This rod pulls the moving contacts of a gas circuit breaker open by 55 mm, and it also carries away the arc's exhaust. Take the link pin's axis as zero, with heights toward the contacts.

- At 0: an 8 mm pin through a link 8 mm thick, with an end of 10 mm radius, swinging up to 20 degrees.
- From 15 mm: a guide ring, 17 mm bore, 9.8 mm long, which must stay on the rod.
- From 29.3 to 41.3 mm with the contacts closed: a fixed bearing of 16 mm bore. The rod slides down through it.
- At 119 mm: the underside of the contact deck, 10 mm thick, tapped M14 × 1. The tubular arcing contact stands on the deck, tapped alike 14 mm deep.

Gas blown down through the arcing contact must escape between guide ring and bearing by the time the arc strikes, 16 mm into the stroke. If the contacts jam, the rod is pulled with 5,800 N. It works in sealed SF6 for 2,000 operations. Quantity: 3,000 a year.

One piece has to be both a tie rod and an exhaust pipe. I turn it from C45 steel and mill the fork.

The rod is 15.75 mm across and bored 10 mm from the top. Two 8 mm windows at 35 mm let the gas out; their 100 mm² exceeds the bore's 79. Their upper edges clear the bearing after 9.7 mm of travel, before the arc strikes.

The bore stops at 30.5 mm, so the rod is solid at the 12 mm groove for the clip that holds the guide ring.

The fork is 20 mm across with an 8.4 mm slot. Its root is 11 mm from the pin, which clears the link's end by 1 mm.

The M14 stud is 22 mm long: 10 mm for the deck and 12 mm for the arcing contact, which locks the deck. The thread relief is the weakest section, 12.6 mm outside and 10 inside. A jam loads it to 5,800 / 46 = 126 MPa, well within C45's yield.

CAD program (FreeCAD, mm):

```python
"""Drive rod. Hollow: the gas that blows down through the arcing contact leaves by two windows, once they are below the bearing."""

import FreeCAD as App
import Part
from FreeCAD import Vector

LINK_T = 8
SIDE_PLAY = 0.2
PIN_D = 8
PIN_PLAY = 0.05
ROD_D, ROD_PLAY, ROD_L, ROD_BORE, ROD_FLOOR, EXHAUST_D, EXHAUST_Z = 16, 0.25, 119, 10, 30.5, 8, 35
STUD_D, STUD_PITCH, ROD_STUD = 14, 1, 22
FORK_D, FORK_FROM, FORK_TO, FORK_ROOT = 20, -10, 15, 11
GUIDE_L = 10
GUIDE_SEAT_D, GUIDE_SEAT_L = 17, 13
E_CLIP = (12, 23, 1.3)
CLIP_PLAY = 0.05


def ring(bore, outside, height, z=0):
    base = Vector(0, 0, z)
    return Part.makeCylinder(outside / 2, height, base).cut(Part.makeCylinder(bore / 2, height, base))


def groove(part, inner_d, outer_d, width, z):
    return part.cut(ring(inner_d, outer_d, width, z))


def relief_size(d, pitch):
    """Diameter and width of an outside thread's relief."""
    return d - 1.4 * pitch, 2 * pitch


def thread_relief(part, d, pitch, z):
    floor, width = relief_size(d, pitch)
    return groove(part, floor, d, width, z)


rod = Part.makeCylinder(STUD_D / 2, ROD_L + ROD_STUD)
rod = rod.makeChamfer(0.7, [max(rod.Edges, key=lambda e: e.CenterOfMass.z)])
rod = thread_relief(rod, STUD_D, STUD_PITCH, ROD_L)
rod = rod.fuse(Part.makeCylinder((ROD_D - ROD_PLAY) / 2, ROD_L)).removeSplitter()
rod = rod.fuse(Part.makeCylinder((GUIDE_SEAT_D - PIN_PLAY) / 2, FORK_TO + GUIDE_SEAT_L)).removeSplitter()
rod = groove(rod, *E_CLIP[:2], E_CLIP[2] + CLIP_PLAY, FORK_TO + GUIDE_L)

rod = rod.fuse(Part.makeCylinder(FORK_D / 2, FORK_TO - FORK_FROM, Vector(0, 0, FORK_FROM))).removeSplitter()
slot = LINK_T + 2 * SIDE_PLAY
rod = rod.cut(Part.makeBox(slot, 2 * FORK_D, FORK_ROOT - FORK_FROM, Vector(-slot / 2, -FORK_D, FORK_FROM)))

rod = rod.cut(Part.makeCylinder(ROD_BORE / 2, ROD_L, Vector(0, 0, ROD_FLOOR)))
for d, z in ((PIN_D, 0), (EXHAUST_D, EXHAUST_Z)):
    rod = rod.cut(Part.makeCylinder(d / 2, 2 * FORK_D, Vector(-FORK_D, 0, z), Vector(1, 0, 0)))

result = rod.removeSplitter()
Part.show(result)
```
